Five ink tanks ride on the outside of a printer's moving carriage. They need a holder on its flat sheet hood. The datum is the middle of the tanks' lower edge, at the hood.

- Each tank is 34 mm wide, 50 mm deep and 100 mm high. They stand in a row at 35 mm pitch.
- Each has a 6 mm outlet under its middle, with an ink tube pushed on.
- Tanks go in from above. A separate strip holds them down.
- The middle of each tank's front must stay in view.
- Full tanks weigh 1 kg together. An emergency stop on the way down presses them onto the holder with 30 N.
- Everything here is lifted on every stroke, so grams count.
- Ink spills and wiping. 300 a year.

Since the holder moves with the carriage, I use 1.5 mm 5052 sheet, laser cut, folded and powder coated. It forms an open-topped trough against the hood, 175 mm wide and 51 mm deep inside. That gives five tanks at 35 mm pitch and 1 mm of play in depth.

The hood serves as the back wall. An ear of 19 mm at each side has two 4 mm holes, 70 mm apart in height, for M3 screws.

The floor folds in from the front wall and is free at its other edges, which keeps it all one blank. At 30 N the fold carries 30 × 25 = 750 N mm on a section of 63 mm³, about 12 MPa.

Five 12 mm holes in the floor let the outlets through with room for a tube. In front, five slots of 8 × 60 mm keep the tanks in view and save a little weight.

CAD program (build123d, mm):

```python
"""Tank holder."""

from build123d import *

X, Y, Z = Vector(1, 0, 0), Vector(0, 1, 0), Vector(0, 0, 1)
SIDES = (-1, 1)


def grid(u, v, across, along):
    """The four corners of a hole pattern about (u, v)."""
    return [(u + a * across / 2, v + b * along / 2) for a in SIDES for b in SIDES]


COVER_T = 1.5
TANK = (34, 50, 100)
TANK_PITCH = 35
TANK_COUNT = 5
TANK_XS = [TANK_PITCH * (k - (TANK_COUNT - 1) / 2) for k in range(TANK_COUNT)]
HOLDER_X, HOLDER_D, HOLDER_EAR = TANK_COUNT * TANK_PITCH / 2, TANK[1] + 1, 19
HOLDER_SCREWS = grid(0, 50, 2 * HOLDER_X + 24, 70)
CUT = Mode.SUBTRACT
UPRIGHT = (Align.CENTER, Align.CENTER, Align.MIN)


def at(point, z=Z, x=None):
    """A place whose z, and x if given, point the ways named."""
    return Location(Plane(point, x_dir=x or (Y if abs(z.X) > 0.5 else X), z_dir=z))


def on_y(y, spots):
    return [(x, y, z) for x, z in spots]


def boss(points, way, d, length, mode=Mode.ADD):
    with Locations(*[at(point, way) for point in points]):
        Cylinder(d / 2, length, align=UPRIGHT, mode=mode)


def drill(points, way, d, depth):
    boss(points, way, d, depth, CUT)


def windows(plane, centres, width, height, r):
    """Rounded rectangles; slots, where r is half the narrow side."""
    with BuildSketch(plane) as sketch:
        with Locations(*centres):
            if 2 * r < min(width, height):
                RectangleRounded(width, height, r)
            else:
                SlotOverall(max(width, height), 2 * r, rotation=90 * (height > width))
    return sketch.sketch


def folded(plane, corners, t):
    """The section of sheet bent square at each corner, inside radius t; the metal lies left of the line."""
    line = [Vector(corner) for corner in corners]
    left = [Z.cross((b - a).normalized()) * t for a, b in zip(line, line[1:])]
    other = [line[0] + left[0], *(p + a + b for p, a, b in zip(line[1:], left, left[1:])), line[-1] + left[-1]]
    with BuildSketch(plane) as sketch:
        Polygon(*line, *other[::-1], align=None)
        for p, q, a, b in zip(line[1:], other[1:], left, left[1:]):
            outer, inner = (p, q) if a.cross(b).Z > 0 else (q, p)
            fillet(sketch.vertices().sort_by_distance(outer)[0], 2 * t)
            fillet(sketch.vertices().sort_by_distance(inner)[0], t)
    return sketch.sketch


def wall(y):
    """The upright plane at y, with x to the right and z up; it faces -y."""
    return Plane.XZ.offset(-y)


t, x, ear = COVER_T, HOLDER_X, HOLDER_X + HOLDER_EAR
with BuildPart() as holder:
    extrude(folded(Plane.XY.offset(2 * t), [(-ear, 0), (-x, 0), (-x, HOLDER_D), (x, HOLDER_D), (x, 0), (ear, 0)], t), TANK[2] - 3 * t)
    extrude(folded(Plane.YZ, [(1, -t), (HOLDER_D + t, -t), (HOLDER_D + t, 2 * t)], t), x - 2 * t, both=True)
    drill(on_y(0, HOLDER_SCREWS), Y, 4, t)
    extrude(windows(wall(HOLDER_D + t), [(u, TANK[2] / 2) for u in TANK_XS], 8, 60, 4), t, mode=CUT)
    drill([(u, HOLDER_D / 2, 0) for u in TANK_XS], -Z, 12, t)

result = holder.part
```
